Between jobs the spray lance of a wheeled pressure washer needs a parking place on the side of the cage.

- The cage offers two tubes of 31.75 mm: an upright post, and a level rail that runs forward from it. Their outer faces lie in one plane. Datum: the point where their axes cross. The post bends rearward from 39 mm above it, on a radius of 89 mm.
- The lance lies against the bracket and rises rearward at 40 degrees. Its lower end rests on a stop about 80 mm ahead of the datum and just above the rail's axis.
- The lance's sleeve is up to 35 mm thick. Its own strap, 38 mm wide, must pass through the bracket and round the lance.
- Lance and gun weigh about 3 kg and are dropped in carelessly.
- Outdoors, wet; 1,000 a year.

One folded piece of 3.42 mm mild steel does the job. It is laser cut, bent once on the press brake at the 3.5 mm inner radius for this thickness, welded on and powder coated with the cage.

The plate is 180 x 44 mm and is set at the lance's 40 degrees. It touches both tubes, so it is welded at two places and cannot twist on one. Its upper half lies along the post's bend.

At the lower end a leg 24 mm wide turns outward. It is 48 mm high overall, which leaves 44.6 mm above the plate's face for the 35 mm sleeve.

The slot is 50 x 17 mm and takes the 38 mm strap with room to thread it. Its middle lies 62 mm up the plate, in the open corner above the rail and ahead of the post, so the strap can pass behind.

CAD program (FreeCAD, mm):

```python
"""Wand bracket.

The origin is the middle of the plate's lower end, where the bend begins, on the
face that lies on the tubes: 80 mm ahead of the brief's datum and 8 mm above it.
x runs up the plate, at 40 degrees on the cage, and z points outward.
"""

import math

import FreeCAD as App
import Part
from FreeCAD import Vector

SHEET, BEND = 3.42, 3.5  # 10 gauge and its inner radius
WAND_SIZE = (180, 44)

length, width = WAND_SIZE
height = 48
outer = BEND + SHEET
s = math.sin(math.radians(45))


def prism(curves, direction):
    """Extrude the face inside a closed run of curves."""
    wire = Part.Wire([curve.toShape() for curve in curves])
    return Part.Face(wire).extrude(direction)


plate = Part.makeBox(length, width, SHEET, Vector(0, -width / 2, 0))

slot_length, slot_width = 50, 17
r = slot_width / 2
h = slot_length / 2 - r  # from the slot's middle to the centre of each end
slot = prism(
    [
        Part.LineSegment(Vector(-h, -r, 0), Vector(h, -r, 0)),
        Part.Arc(Vector(h, -r, 0), Vector(h + r, 0, 0), Vector(h, r, 0)),
        Part.LineSegment(Vector(h, r, 0), Vector(-h, r, 0)),
        Part.Arc(Vector(-h, r, 0), Vector(-h - r, 0, 0), Vector(-h, -r, 0)),
    ],
    Vector(0, 0, SHEET),
)
slot.translate(Vector(62, 4, 0))

# The bend and its leg, from the lower edge of the plate's back face (z = 0) outward.
p1 = Vector(0, 2, 0)
p2 = Vector(-outer, 2, outer)
p3 = Vector(-outer, 2, height)
p4 = Vector(-BEND, 2, height)
p5 = Vector(-BEND, 2, outer)
p6 = Vector(0, 2, SHEET)
flange = prism(
    [
        Part.Arc(p1, Vector(-outer * s, 2, outer - outer * s), p2),
        Part.LineSegment(p2, p3),
        Part.LineSegment(p3, p4),
        Part.LineSegment(p4, p5),
        Part.Arc(p5, Vector(-BEND * s, 2, outer - BEND * s), p6),
        Part.LineSegment(p6, p1),
    ],
    Vector(0, -(width / 2 + 2), 0),
)

result = plate.cut(slot).fuse(flange).removeSplitter()
Part.show(result)
```
